When a boxing figure is hit on the chin, a rocking crank must push down a 3 mm rod that lies 14 mm to one side of it; this piece joins the two, 400 a year. From the rod's upper end, which has 5 mm of M3 thread, the crank's rounded nose, 2.5 mm thick, rests 7 mm higher and moves down by 2.3 mm with about 7 N. The nose works over the middle of a guide groove, 5.2 mm wide and 6.4 mm deep in the direction of the offset, and a light 5 mm spring round the rod pushes up from below.

The push arrives 14 mm off the rod's axis, so the piece is a small crank-shaped block: a foot on the rod, and a head under the nose. I saw it from flat brass bar, mill the step and tap the foot.

The foot is 5 mm thick, as long as the rod's thread, and sits flush with the rod's end. Its underside is the seat for the spring. The head rises 7 mm above the foot to meet the nose. It is 5 x 6 mm, and fills the guide groove with 0.2 mm of play across and 0.4 mm the other way. That keeps it from turning away under the crank.

The offset gives 7 x 14 = 98 N mm, about 12 MPa on the 2 x 5 mm that the thread leaves of the foot. Brass slides well in the groove without oil.

The model, in CadQuery:

```python
"""Release button. Its foot is screwed on flush with the rod's end; its head rises 14 mm to the side, under the crank's nose.
The origin is on the rod's axis at the foot's underside, z is up, and the rod's upper end is at z = 5."""

import cadquery as cq

ROD_D = 3
ROD_THREAD = 5
BUTTON_T = 5
BUTTON_W = 6
BUTTON_H = 12
RIGHT_ANKLE = (42, -14)

BUTTON_SEAM = -RIGHT_ANKLE[1]

half = BUTTON_W / 2
button = (
    cq.Workplane("YZ")
    .polyline([
        (-half, 0),
        (BUTTON_SEAM + half, 0),
        (BUTTON_SEAM + half, BUTTON_H),
        (BUTTON_SEAM - half, BUTTON_H),
        (BUTTON_SEAM - half, ROD_THREAD),
        (-half, ROD_THREAD),
    ])
    .close()
    .extrude(BUTTON_T / 2, both=True)
    # threads are plain, at their major diameter
    .faces("<Z").workplane(origin=(0, 0, 0))
    .cskHole(ROD_D, 3.6, 90)
)

result = button
```
